This part closes the rear of a small brushless motor and carries its rear bearing. The motor helps drive the hip of a walking exoskeleton.

Datum: the mouth of the motor housing, on its axis, outward positive. The housing is 62 mm outside and 50 H7 inside. Four M3 tie screws pass at 28 mm radius, at 45°. The bearing is 8 x 19 x 6 and sits from -3 to +3; its outer ring needs a little axial freedom. The winding's end reaches to -3, between radii of 17.5 and 23 mm. The shaft's magnet ends at +4.5, and an angle sensor board has to lie 0.5 mm beyond it, on two M3 threads 18 mm either side of the axis. A cap needs two more M3 threads at (±10, 19).

The rotor weighs under 0.2 kg and turns at 4,000 rpm. The housing may reach 80 °C, and its outside gets wet. Forty are needed a year, and every gram counts.

Rotor and stator must share one axis, so the bearing seat and the register are turned in one chucking, from 6061 bar. The register is 49.96 mm and enters the housing by 3 mm.

The magnet and the board set the outer face at +5. The bearing seat is 6.3 deep for a 6 mm bearing, which leaves 0.3 of axial freedom. A 15 mm hole through the middle lets the sensor see the magnet and leaves a 2 mm lip over the outer ring.

On the inside a 3 mm deep ring, between radii of 12.5 and 23.8, leaves 3 mm of air beyond the winding's end. The bearing keeps a 3 mm wall. Milled pockets go 3.5 mm deeper and leave a 1.5 mm skin. Between them a 7 mm rib and two bosses keep the full 5 mm for the four M3 threads. The piece is anodised against rain.

The model, in CadQuery:

```python
"""End shield."""

import math
import cadquery as cq

CLEAR = {3: 3.4, 4: 4.5, 5: 5.5, 6: 6.6}
LEAD_IN = 0.5
RUN = 0.04
MOTOR_BEARING = (8, 11.5, 19, 6)


def polar(r, angle):
    return r * math.cos(math.radians(angle)), r * math.sin(math.radians(angle))


def both(*points):
    """Each point and its twin across x = 0."""
    return [(s * x, y) for x, y in points for s in (1, -1)]


ENCODER_HOLES = both((18, 0))
GEAR_D = 62
TIE_SCREWS = [polar(28, a) for a in range(45, 360, 90)]
STATOR_D = 50
SHIELD_T = 5
SHIELD_SPIGOT = 3
WINDING_ROOM = (12.5, 23.8)  # radii: the winding's end lies round the bearing's boss
SHIELD_POCKET = 3.5
SHIELD_RIB = 7
MOTOR_CAP_SCREWS = both((10, 19))

SEAT_R = MOTOR_BEARING[2] / 2

REGISTER_R, SHIELD_FLOOR = (STATOR_D - RUN) / 2, MOTOR_BEARING[3] - SHIELD_SPIGOT + 0.3
END_SHIELD = [(SEAT_R + LEAD_IN, -SHIELD_SPIGOT), (REGISTER_R - LEAD_IN, -SHIELD_SPIGOT), (REGISTER_R, LEAD_IN - SHIELD_SPIGOT), (REGISTER_R, 0), (GEAR_D / 2, 0),
              (GEAR_D / 2, SHIELD_T), (7.5, SHIELD_T), (7.5, SHIELD_FLOOR), (SEAT_R, SHIELD_FLOOR), (SEAT_R, LEAD_IN - SHIELD_SPIGOT)]

inner, outer = WINDING_ROOM
winding_room = cq.Workplane("XY").circle(outer).circle(inner).extrude(-SHIELD_SPIGOT)

# lightening, between the tapped holes
screw_x, screw_y = MOTOR_CAP_SCREWS[0]
screw_angle = math.degrees(math.atan2(screw_y, screw_x))
bosses = (
    cq.Workplane("XY")
    .polarArray(math.hypot(screw_x, screw_y), screw_angle, 180 - 2 * screw_angle, 2)
    .circle(SHIELD_RIB / 2)
    .extrude(SHIELD_POCKET)
)
pockets = (
    cq.Workplane("XY")
    .circle(outer)
    .circle(inner)
    .extrude(SHIELD_POCKET)
    .cut(cq.Workplane("XY").rect(GEAR_D, SHIELD_RIB).extrude(SHIELD_POCKET))
    .cut(bosses)
    .edges("|Z")
    .fillet(3.2)
)

shield = (
    cq.Workplane("XZ")
    .polyline(END_SHIELD)
    .close()
    .revolve(360, (0, 0), (0, 1))
    .cut(winding_room)
    .cut(pockets)
    .faces(">Z")
    .workplane(origin=(0, 0, SHIELD_T))
    .pushPoints(TIE_SCREWS)
    .hole(CLEAR[3])
    .faces(">Z")
    .workplane(origin=(0, 0, SHIELD_T))
    .pushPoints(ENCODER_HOLES + MOTOR_CAP_SCREWS)
    .hole(3)
)

result = shield
```
